A drone's nose camera tilts between two bearings, and this part carries both, isolated from the motors' vibration. Datum: x from the craft's middle, y toward the tail, z from the ground; mm.

- Four rubber dampers at (±8.5, −41) and (±8.5, −27): each grips a plate 1.2 thick, underside z 18.5, in a hole 4 across.
- Tilt axis: along x at y −57.5, z 32.
- Left trunnion: 6.6 across, x −13.1 to −16, turning 122°. The camera's lead passes through it.
- Servo on the right: ears bear on x 19.5 from outside, 1.4 screws at y −63.6 and −43.1 on the axis height; case 8.2 high. Stall torque 0.03 N·m.
- The body's camera notch lies between: at the plate's height keep out of x ±12.6 ahead of y −46.0.
- Behind the prongs two posts of the body carry the flight board: at (±16, −36.5), 3.75 across at the plate's height.
- The camera is fitted with its lead and plug attached.
- 50,000 a year.

Both bearings must stay in line while the whole camera floats, so they belong on one piece. The notch forbids a straight bridge, which makes it a fork: a flat 1.2 mm plate on the dampers, with a prong passing each side of the notch.

The prongs' rear edges lie at y −39.3, 0.9 mm ahead of the flight board's posts. At y −38.5 only 0.13 mm would be left, and the floating cradle would knock on the posts and pick up the motors' vibration.

The left prong carries an upright ear 2.5 mm thick with a 6.85 mm bore, which leaves the trunnion 0.25 mm to turn in. The ear widens down and back into the plate to stiffen it along the craft.

On the right two posts, 3.6 × 3.2 mm, take the servo's ears. A low wall ties them together and ends just under the servo's case. At 0.03 N·m over the 20.5 mm between the screws each post sees only 1.5 N.

ABS is stiff enough for a camera of a few grams and moulds accurately. The bore and the screw holes run sideways, so the mould has a slide on each side. The left one also forms the ear's front edge, where the round eye overhangs by 0.25 mm; everything else draws vertically.

CAD program (CadQuery, mm):

```python
"""Camera cradle. A fork on four dampers: one prong bears the trunnion, the other the servo"""

import math
import cadquery as cq

SIDES = (1, -1)
WALL = 1.2
BOSS_DRAFT = 0.6  # on the ear, the posts and the wall between them
PILOT = 0.8  # of a thread-forming screw's diameter
SEAM = 32  # height of the tilt axis
NOTCH_BACK = -47.5
CAMERA_Y = -57.5
TRUNNION_D = 6.6
COLLAR_END = 13.1
TINY_SCREW = 1.4
SERVO_X = 19.5
SERVO_WIDTH = 8.2
SERVO_HOLES = (6.1, -14.4)
CRADLE_Z, CRADLE_EAR = 18.5, 2.5
CRADLE_DAMPERS = tuple((side * 8.5, y) for y in (-41, -27) for side in SIDES)
DAMPER_WAIST = 4
BOARD = 1.2


def tan(degrees):
    return math.tan(math.radians(degrees))


def block(x, y, width, length, root, tip):
    """A drafted block centred on x, y: width x length at the height tip, wider toward the height root."""
    grown = abs(tip - root) * tan(BOSS_DRAFT)
    return (
        cq.Workplane("XY", origin=(x, y, root))
        .rect(width + 2 * grown, length + 2 * grown)
        .workplane(offset=tip - root)
        .rect(width, length)
        .loft(ruled=True)
    )


def bore(d, y, low, high):
    """A straight hole along x at the height of the tilt axis."""
    return cq.Workplane("YZ", origin=(low, y, SEAM)).circle(d / 2).extrude(high - low)


inner, top = COLLAR_END + 0.1, CRADLE_Z + BOARD
back, posts = NOTCH_BACK + 2.3, [CAMERA_Y - x for x in SERVO_HOLES]
rear = -39.3  # of the prongs, 0.9 clear of the flight board's posts

cradle = (
    cq.Workplane("XY", origin=(0, 0, CRADLE_Z))
    .polyline([
        (-12.5, -23), (-12.5, rear), (-inner - 3.6, rear), (-inner - 3.6, CAMERA_Y - 6),
        (-inner + 0.2, CAMERA_Y - 6), (-inner + 0.2, back), (inner + 1.6, back),
        (inner + 1.6, posts[0] - 1.9), (SERVO_X + 0.3, posts[0] - 1.9), (SERVO_X + 0.3, rear),
        (12.5, rear), (12.5, -23),
    ])
    .close()
    .extrude(BOARD)
    .edges("|Z")
    .fillet(0.4)
)
dampers = (
    cq.Workplane("XY", origin=(0, 0, CRADLE_Z))
    .pushPoints(CRADLE_DAMPERS)
    .circle(DAMPER_WAIST / 2)
    .extrude(BOARD)
)
cradle = cradle.cut(dampers)

ear = (
    cq.Workplane("YZ", origin=(-inner + 1, 0, 0))
    .moveTo(CAMERA_Y, SEAM)
    .circle(TRUNNION_D / 2 + 2)
    .extrude(-5)
    .polyline([
        (CAMERA_Y - 5.4, top), (-39.5, top), (-39.5, top + 2),
        (CAMERA_Y + 4, SEAM + 2), (CAMERA_Y - 5, SEAM),
    ])
    .close()
    .extrude(-5)
    .intersect(block(-inner - CRADLE_EAR / 2 - 0.2, CAMERA_Y, CRADLE_EAR, 50, top, SEAM + 6))
)
cradle = cradle.union(ear)

for y in posts:
    cradle = cradle.union(block(SERVO_X - 1.85, y, 3.6, 3.2, top, SEAM + 2.4))
cradle = cradle.union(
    block(SERVO_X - 1.85, sum(posts) / 2, WALL, posts[1] - posts[0], top, SEAM - SERVO_WIDTH / 2 - 0.3)
)

cradle = cradle.cut(bore(TRUNNION_D + 0.25, CAMERA_Y, -20, -10))
for y in posts:
    cradle = cradle.cut(bore(PILOT * TINY_SCREW, y, 10, 22))

result = cradle
```
